A small release lever must return to its upper stop and not rattle while its carrier is shaken at 148 m/s²; the spring that does this should give at least 10 N·mm at rest and at most 50 N·mm after the lever's 40° swing. It works round a 3 mm axle, in the 10.6 mm between two lever arms; measured from the axle's centre, it pushes up against a fixed seat 9.8 mm behind and 3.65 mm above, in a groove 3 mm wide centred 3.6 mm left of the middle, and up against the underside of a 3 mm cross pin 6.3 mm in front and 3 mm above, which moves with the lever. Water and ethanol reach it, and the yearly need is 3,000.

With the axle already there, a torsion spring needs no other support. I coil it from 0.8 mm stainless 301 wire, on a mean diameter of 5 mm, which leaves 0.6 mm round the axle.

Eight turns at 0.9 mm pitch occupy 8 mm of the 10.6 mm between the arms. Their rate is about 190,000 x 0.8⁴ / (10.8 x 5 x 8.4) = 170 N·mm per turn. Wound up by 40° at assembly, the spring gives 19 N·mm at rest and 38 N·mm at the end of the swing, both inside the limits. The wire then sees about 860 MPa, moderate for hard-drawn spring wire.

The legs are straight, so no hooks have to be formed. The rear one is 10 mm long and reaches the seat; the front one, 7.5 mm, passes under the cross pin.

CAD program (CadQuery, mm):

```python
"""Return spring, drawn in place with the lever at rest, already wound up by 40°. Coil it with the front leg 40° higher than drawn."""

import cadquery as cq
from math import asin, atan2, cos, degrees, hypot, radians, sin

LUG_Z = 11
CORE_Z = 15
GROOVE = 3.1
AXLE_Y = -45
AXLE_Z = LUG_Z + GROOVE / 2
CROSS_Y = -6.3
CROSS_Z = 3
CROSS_D = 3
WIRE = 0.8
COIL_R = 2.5
COIL_PITCH = 0.9
COILS = 8
REAR_LEG = 10
FRONT_LEG = 7.5
SPRING_X = -COILS * COIL_PITCH / 2
SPRING_SEAT_DEPTH = 1.2
SPRING_SEAT_Y = AXLE_Y + REAR_LEG - 0.2


def spring_droops():
    """Each leg's droop from level: the rear one presses up into its seat in the core, the front one under the cross pin."""
    seat_y, seat_z = SPRING_SEAT_Y - AXLE_Y, CORE_Z + SPRING_SEAT_DEPTH - WIRE / 2 - AXLE_Z
    touches = [(seat_y, seat_z, COIL_R), (-CROSS_Y, CROSS_Z, COIL_R + (WIRE + CROSS_D) / 2)]
    return [degrees(atan2(-z, y) + asin(r / hypot(y, z))) for y, z, r in touches]


def spring_path():
    """The wire's centre line about the axle, from the rear leg's tip to the front one's."""
    rear_droop, front_droop = spring_droops()
    turns = COILS + (rear_droop + front_droop) / 360
    plane = cq.Plane((SPRING_X, 0, 0), xDir=(0, sin(radians(rear_droop)), cos(radians(rear_droop))), normal=(1, 0, 0))
    helix = cq.Wire.makeHelix(COIL_PITCH, turns * COIL_PITCH, COIL_R)
    coil = helix.moved(plane.location).Edges()[0]
    back = cq.Vector(0, cos(radians(rear_droop)), -sin(radians(rear_droop)))
    ahead = cq.Vector(0, -cos(radians(front_droop)), -sin(radians(front_droop)))
    start, end = coil.startPoint(), coil.endPoint()
    return [cq.Edge.makeLine(start + back * REAR_LEG, start), coil, cq.Edge.makeLine(end, end + ahead * FRONT_LEG)]


rear, coil, front = spring_path()
# The wire eases from the coil's pitch into the legs
rear_leg = cq.Edge.makeSpline([rear.startPoint(), coil.startPoint()], tangents=[rear.tangentAt(0), coil.tangentAt(0)])
front_leg = cq.Edge.makeSpline([coil.endPoint(), front.endPoint()], tangents=[coil.tangentAt(1), front.tangentAt(1)])
path = cq.Wire.assembleEdges([rear_leg, coil, front_leg])

result = (
    cq.Workplane(cq.Plane(rear.startPoint(), xDir=(1, 0, 0), normal=rear.tangentAt(0)))
    .circle(WIRE / 2)
    .sweep(cq.Workplane(obj=path), transition="transformed")
)
```
